Please design the seal under the keypad console of a robotic mower. It keeps hose jets and rain out of the cable opening below.

The lid is flat. The console is a thin plastic cover, held by four screws on posts that keep its foot 1.5 mm above the lid, so the seal mustn't push hard. In plan (mm, y rearward from the front axle) the foot's outline runs through (±45.3, 168), (±89.3, 214) and (±84.8, 288). Its front is cut away by a round dome, Ø150, centred at y 121. The cable opening is a Ø16 hole in the lid at (0, 208).

A rib on the lid, 1.2 high, locates the seal from inside. Its outer face is 4.1 mm inside the console's outline, and on the dome's side it lies on a radius of 80.1 about the dome's centre, with a gap where the cable opening cuts through it.

It sits outdoors for years. 30,000 a year.

The gap is fixed at 1.5 mm and the cover above is pliant, so solid rubber would lift it between the screws. Soft closed-cell EPDM foam (ASTM D1056 2A1), 2.4 mm thick, closes to 1.5 mm: a squeeze of 0.9 / 2.4 = 38 % at little force, and water can't soak through closed cells. EPDM withstands sun and ozone.

The seal is flat, so it is die-cut from sheet as one closed frame without a joint.

The frame is 4.4 mm wide. It starts 0.4 mm outside the console's outline, so the whole foot stands on foam, and ends 0.1 mm short of the rib, which holds it in place during assembly.

Toward the dome the frame follows an arc of 75.5 mm radius, 0.5 mm clear of the dome, and is 4.5 mm wide. In the middle of this arc the cable opening starts at y 200 and the frame ends at y 201, so 1 mm of it overhangs the hole. The other 3.5 mm lie on the lid, and the console's wall, 2.1 mm thick there, presses on them, so the seal stays closed.

The part in CadQuery (millimetres):

```python
"""Console seal, drawn unsqueezed. The origin lies on the floor under the front axle, so the lid's top is at z = 220."""

import cadquery as cq


def both_sides(half):
    """A closed outline from its left half, given from front to rear."""
    return [*half, *[(-p[0], *p[1:]) for p in half[::-1] if p[0]]]


DOME_Y = 121
DOME_R = 75
CONSOLE_ROWS = [(168, 41, 243.5, 245, 45, 238), (214, 85, 240.5, 246, 89, 236), (288, 80, 242, 247.5, 84.5, 236)]
LID_TOP = 220

COVER_SEAL = 2.4
CONSOLE_SEAL = both_sides([(flank_x + 0.3, y) for y, *_, flank_x, _ in CONSOLE_ROWS])
SEAL_W = 4


def seal_plate(plan, grow, dome_r):
    """The plan moved outward by grow, as thick as the seal, with the dome's round cut away."""
    base = cq.Workplane("XY", origin=(0, 0, LID_TOP))
    dome = base.center(0, DOME_Y).circle(dome_r).extrude(COVER_SEAL)
    return base.polyline(plan).close().offset2D(grow, "intersection").extrude(COVER_SEAL).cut(dome)


plan = CONSOLE_SEAL

seal = seal_plate(plan, 0.4, DOME_R + 0.5).cut(seal_plate(plan, -SEAL_W, DOME_R + 1 + SEAL_W))

result = seal
```
